Return path for the magnet of a moving-coil microphone. Heights are from the inner floor, toward the mouth.

- Magnet: 15 across, 5 high, bonded to the floor.
- Pole piece: 16 across, from 5 to 8.
- Brass spacer that centres it: 21.0 across, 1 thick, resting at 5.
- Steel pole ring: 21.6 across, from 6.5 to 8, flush with the mouth.
- Both rings need at most 0.1 mm of play, as a coil runs with 0.3 mm clearance.
- Soft felt ring round the magnet, 20.8 across, lightly squeezed.
- Outside: two plastic parts slip over, bored 25.10 at the mouth and 25.24 at the back.
- Air must pass from beside the magnet out through the back, 20 mm² or more, into a felt washer 22 across, bore 5. A central M3 screw squeezes that washer.
- Indoors; 100,000 a year.

The cup has to carry flux, so it is low-carbon steel, C10C. Turning it would cut nearly half the bar away. Cold heading forms it instead, then the holes are drilled and it is zinc plated.

Outside it is 25.0 across. The bore is 20.4, which squeezes the felt and leaves a 2.3 mm wall with 164 mm² of section. Two steps at the mouth, 21.1 and 21.7 across, seat the spacer and the pole ring with 0.1 mm of play. Each step is wider than the one below, so the punch can withdraw.

Six 2.2 mm vents on an 8.7 mm radius fit between the magnet's edge and the bore, and give 23 mm² for the air. They also weaken the floor as a flux path. At 4 mm thick, the floor still has (54.7 − 13.2) × 4 = 166 mm² between them, matching the wall. A central hole, drilled 2.5 mm and tapped M3, takes the screw; the program draws it plain, at 3 mm.

CAD program (CadQuery, mm):

```python
"""Magnet cup. z = 0 is the outside of the floor; the inner floor, from which the brief gives heights, is at z = 4."""

import cadquery as cq

CUP_D, CUP_BORE, CUP_FLOOR, VENT_D, VENT_CIRCLE, VENT_COUNT = 25, 20.4, 4, 2.2, 8.7, 6
MAGNET_L = 5
POLE_L = 3
POLE_RING_D = 21.6
POLE_T = 1.5
SPACER_D = 21
CENTRING = 0.1
TUNING_D = 3


def cup_outline():
    """Its mouth has two seats, for the spacer and for the pole ring."""
    step, spacer, ring = CUP_FLOOR + MAGNET_L, (SPACER_D + CENTRING) / 2, (POLE_RING_D + CENTRING) / 2
    top = step + POLE_L
    return [(0, 0), (CUP_D / 2 - 0.4, 0), (CUP_D / 2, 0.4), (CUP_D / 2, top), (ring, top), (ring, top - POLE_T), (spacer, top - POLE_T),
            (spacer, step), (CUP_BORE / 2, step), (CUP_BORE / 2, CUP_FLOOR + 0.3), (CUP_BORE / 2 - 0.3, CUP_FLOOR), (0, CUP_FLOOR)]


cup = cq.Workplane("XZ").polyline(cup_outline()).close().revolve(360, (0, 0), (0, 1))
tuning_hole = cq.Workplane("XY").circle(TUNING_D / 2).extrude(CUP_FLOOR)
vents = cq.Workplane("XY").polarArray(VENT_CIRCLE, 0, 360, VENT_COUNT).circle(VENT_D / 2).extrude(CUP_FLOOR)

result = cup.cut(tuning_hole).cut(vents)
```
